Two lead-gel batteries of 13.2 kg each stand side by side in a mobile robot. Something must hold them down when it crosses sills or is tipped for service.

- The tops are flat and level and together 331 mm wide.
- Two upright M6 rods stand 173 mm to the left and right of the middle, on the batteries' centreline.
- The rods end 16.5 mm above the battery tops. A lock nut on each takes 7 mm of that.
- The poles lie in recesses that begin 60 mm forward of the rods' line; keep well away from them.
- Load: the weight of both batteries, 260 N, pressing upward.
- Dry interior. 40 a year.

A flat bar across both tops, held by the two rods, is enough. I cut it from 6 mm aluminium plate, 366 x 25 mm, with a 6.6 mm hole at each end and rounded corners.

Thickness is the real choice. If 260 N were spread evenly over the 346 mm between the rods, the moment would be 260 × 346 / 8 = 11 N m and the stress 75 MPa. The bar would bow by about 4.5 mm. A 4 mm bar would also hold, but would bow by 15 mm and let the batteries hop. With 6 mm and the nut, 3.5 mm of rod still stands out.

At 25 mm wide the bar ends 47 mm short of the pole recesses, so a hex key on a pole has room beside it.

CAD program (build123d, mm):

```python
"""Battery bar."""

from build123d import *

SIDES = (1, -1)
CLEAR = {2: 2.4, 3: 3.4, 4: 4.5, 5: 5.5, 6: 6.6, 8: 9}  # ISO 273, medium


def pairs(*points):
    """Each point and its twin on the other side."""
    return [(side * x, y) for x, y in points for side in SIDES]


GLOBE_Z = 1350
ROD_X = 173
BAR = (362, 25, 6)


def through(points, d):
    with Locations(*points):
        Cylinder(d / 2, 2 * GLOBE_Z, mode=Mode.SUBTRACT)


with BuildPart() as bar:
    with BuildSketch():
        RectangleRounded(BAR[0] + 4, BAR[1], 4)
    extrude(amount=BAR[2])
    through(pairs((ROD_X, 0)), CLEAR[6])

result = bar.part
```
